Lid of a robot vacuum's dust bin, opened over a waste bucket every few days. Datum: middle of the bin's rear wall at the rim; X right, Y forward, Z up.

- Bin: 160 × 59.7 outside, corners R6, walls 2.
- A foam strip, 2.3 × 1.5, seals lid to rim; squeeze it by 0.4.
- Hinge axis: y 62.8, Z 0. The bin's lugs stand at |x| 46.2 to 51.5, bored for 2 × 16 pins with one knurled end.
- Catches: barbs on the rear wall at x ±65, 9 wide, 1.1 proud, undersides at Z −15.5. Pockets round them are 18 wide and reach 4.7 behind the wall.
- Filter: 110 wide, top at Z −4.5, y 4.3 to 14.3, with 5 mm of foam ahead. The lid must keep it down.
- Room above: up to Z 3.5.
- Opens past 100° and stays put; suction 1,500 Pa.
- 300,000 a year.

Dust leaks wherever the foam isn't pressed, so the plate's underside stands 1.1 mm over the rim and squeezes the 1.5 mm strip by 0.4. The plate is 1.8 mm thick; a skirt 4.2 deep just inside the walls stiffens it and keeps dust off the foam.

Two loops hang at the rear and snap over the barbs. They are 1.4 mm thick and some 17 long down to the barb. Passing a barb bends them 0.8 mm, a strain of 1.5 × 1.4 × 0.8 / 16.6² = 0.6 %, which ABS takes for years. Their ends flare out for a fingertip.

Long knuckles, |x| 17 to 46, hold the pins 10.5 mm deep. A heel on each meets the bin at 118° and stops the open lid. Two ribs end 0.3 mm above the filter and keep it from rising.

The mould parts under the plate; one slide forms the loops' windows and one at each end a pin hole.

A knuckle left solid from |x| 17 to its pin hole's end at 35.5 is 5.8 mm thick there, over three times the plate: it sinks, and the whole lid must wait for it to cool. So each has a slot from below, 2.2 wide on the hinge axis, from |x| 18.8 to 33.7 and up to Z 1.1, which leaves walls of 1.8, and 1.3 at the rounded front shoulder.

CAD program (FreeCAD, mm):

```python
"""Bin lid, drawn from the robot's origin on the floor: the brief's datum lies at x 0, y -75, z 72.5."""

import math

import FreeCAD as App
import Part
from FreeCAD import Vector

THIN = 1.8
RIB_DRAFT = 0.6
Z_TOP = 79
LID_PIN = (2, 16)
BIN_X, BIN_Y, BIN_Z, BIN_WALL = 80, (-75, -15.3), (18.5, 72.5), 2
Z_BIN_LID = 73.6
BIN_SEAL = (2.3, 1.5)
BIN_HINGE = (-12.2, BIN_Z[1])
KNUCKLE_R = 2.9
KNUCKLE_X = (17, 46, 51.5)
BIN_HEEL = (4.8, 1)
BIN_LATCH_X = 65
BIN_LATCH = (16, 1.4)
Z_BIN_BARB = 57
FILTER = (110, 10, 36)
Z_FILTER = 32
PREFILTER_T = 5
FAR = 200


def rect(x0, x1, y0, y1, z, r=0):
    if not r:
        return Part.makePolygon([Vector(x0, y0, z), Vector(x1, y0, z), Vector(x1, y1, z), Vector(x0, y1, z), Vector(x0, y0, z)])
    k = r * (1 - math.sqrt(0.5))
    return Part.Wire([
        Part.LineSegment(Vector(x0 + r, y0, z), Vector(x1 - r, y0, z)).toShape(),
        Part.Arc(Vector(x1 - r, y0, z), Vector(x1 - k, y0 + k, z), Vector(x1, y0 + r, z)).toShape(),
        Part.LineSegment(Vector(x1, y0 + r, z), Vector(x1, y1 - r, z)).toShape(),
        Part.Arc(Vector(x1, y1 - r, z), Vector(x1 - k, y1 - k, z), Vector(x1 - r, y1, z)).toShape(),
        Part.LineSegment(Vector(x1 - r, y1, z), Vector(x0 + r, y1, z)).toShape(),
        Part.Arc(Vector(x0 + r, y1, z), Vector(x0 + k, y1 - k, z), Vector(x0, y1 - r, z)).toShape(),
        Part.LineSegment(Vector(x0, y1 - r, z), Vector(x0, y0 + r, z)).toShape(),
        Part.Arc(Vector(x0, y0 + r, z), Vector(x0 + k, y0 + k, z), Vector(x0 + r, y0, z)).toShape(),
    ])


def pull(x0, x1, y0, y1, start, end, at=None):
    """A drafted block: its sides lean in by the draft towards end, and it has its true size at `at` (or at start)."""
    at = start if at is None else at
    slope = math.copysign(math.tan(math.radians(RIB_DRAFT)), end - start)
    wires = []
    for level in (start, end):
        lean = (level - at) * slope
        wires.append(rect(x0 + lean, x1 - lean, y0 + lean, y1 - lean, level))
    return Part.makeLoft(wires, True, True)


def bin_plan(grow, z):
    return rect(-BIN_X - grow, BIN_X + grow, BIN_Y[0] - grow, BIN_Y[1] + grow, z, 6 + grow)


FILTER_Y = BIN_Y[0] + BIN_WALL + 2.3


def bin_latch_section():
    """A loop that hangs from the lid; its end flares out for a fingertip."""
    inner, outer, top = BIN_Y[0] - 0.3, BIN_Y[0] - 0.3 - BIN_LATCH[1], Z_BIN_LID + THIN
    points = [(inner + 2, top), (outer + 0.2, top), (outer, Z_BIN_BARB - 1.6), (outer - 2.4, Z_BIN_BARB - 4.2), (outer - 1.4, Z_BIN_BARB - 5), (inner, Z_BIN_BARB - 2.2), (inner + 0.2, Z_BIN_LID), (inner + 2, Z_BIN_LID)]
    return Part.Face(Part.makePolygon([Vector(0, *p) for p in points + points[:1]]))


def knuckle_section(x):
    """The hinge barrel with its web to the lid and its heel."""
    (y, axis), (heel, half) = BIN_HINGE, BIN_HEEL
    top = Z_BIN_LID + THIN
    root = y + math.sqrt(KNUCKLE_R**2 - half**2)
    diagonal = KNUCKLE_R * math.sqrt(0.5)
    crown = Vector(x, y, axis + KNUCKLE_R)
    heel_top = Vector(x, root, axis + half)
    heel_bottom = Vector(x, root, axis - half)
    back = Vector(x, y - KNUCKLE_R, axis)
    return Part.Face(Part.Wire([
        Part.makeLine(Vector(x, BIN_Y[1] - 1, top), crown),
        Part.Arc(crown, Vector(x, y + diagonal, axis + diagonal), heel_top).toShape(),
        *Part.makePolygon([heel_top, Vector(x, y + heel, axis + half), Vector(x, y + heel, axis - half), heel_bottom]).Edges,
        Part.Arc(heel_bottom, Vector(x, y, axis - KNUCKLE_R), back).toShape(),
        *Part.makePolygon([back, Vector(x, y - KNUCKLE_R, Z_BIN_LID), Vector(x, BIN_Y[1] - 1, Z_BIN_LID), Vector(x, BIN_Y[1] - 1, top)]).Edges,
    ]))


z, (y, axis) = Z_BIN_LID, BIN_HINGE
plate = Part.Face(bin_plan(0, z)).extrude(Vector(0, 0, THIN))

lean = 4.2 * math.tan(math.radians(RIB_DRAFT))
seal_outer, seal_inner = -BIN_SEAL[0] - 0.1, -BIN_SEAL[0] - 1.6
seal = Part.makeLoft([bin_plan(seal_outer, z), bin_plan(seal_outer - lean, z - 4.2)], True, True)
seal = seal.cut(Part.makeLoft([bin_plan(seal_inner, z), bin_plan(seal_inner + lean, z - 4.2)], True, True))

rib = pull(30, 31.4, FILTER_Y + 1, FILTER_Y + FILTER[1] + PREFILTER_T, z, Z_FILTER + FILTER[2] + 0.3)

# a heel on each knuckle stops the open lid
knuckle = knuckle_section(KNUCKLE_X[0]).extrude(Vector(KNUCKLE_X[1] - KNUCKLE_X[0], 0, 0))
pin_x = KNUCKLE_X[2] - LID_PIN[1]
knuckle = knuckle.cut(Part.makeCylinder((LID_PIN[0] - 0.02) / 2, KNUCKLE_X[1] - pin_x, Vector(pin_x, y, axis), Vector(1, 0, 0)))
# a slot from below cores each knuckle between its inner end and its pin hole
knuckle = knuckle.cut(pull(KNUCKLE_X[0] + THIN, pin_x - THIN, y - KNUCKLE_R + THIN, y + KNUCKLE_R - THIN, axis - KNUCKLE_R - 1, z, axis))

latch = bin_latch_section().extrude(Vector(FAR, 0, 0))
latch = latch.common(pull(BIN_LATCH_X - BIN_LATCH[0] / 2, BIN_LATCH_X + BIN_LATCH[0] / 2, -FAR, 0, Z_BIN_BARB - 6, Z_TOP))
latch = latch.cut(Part.makeBox(10, FAR, 3.65, Vector(BIN_LATCH_X - 5, -FAR, Z_BIN_BARB - 0.05)))

features = [rib, knuckle, latch]
features += [f.mirror(Vector(0, 0, 0), Vector(1, 0, 0)) for f in features]

result = plate.multiFuse([seal] + features).removeSplitter()
Part.show(result)
```
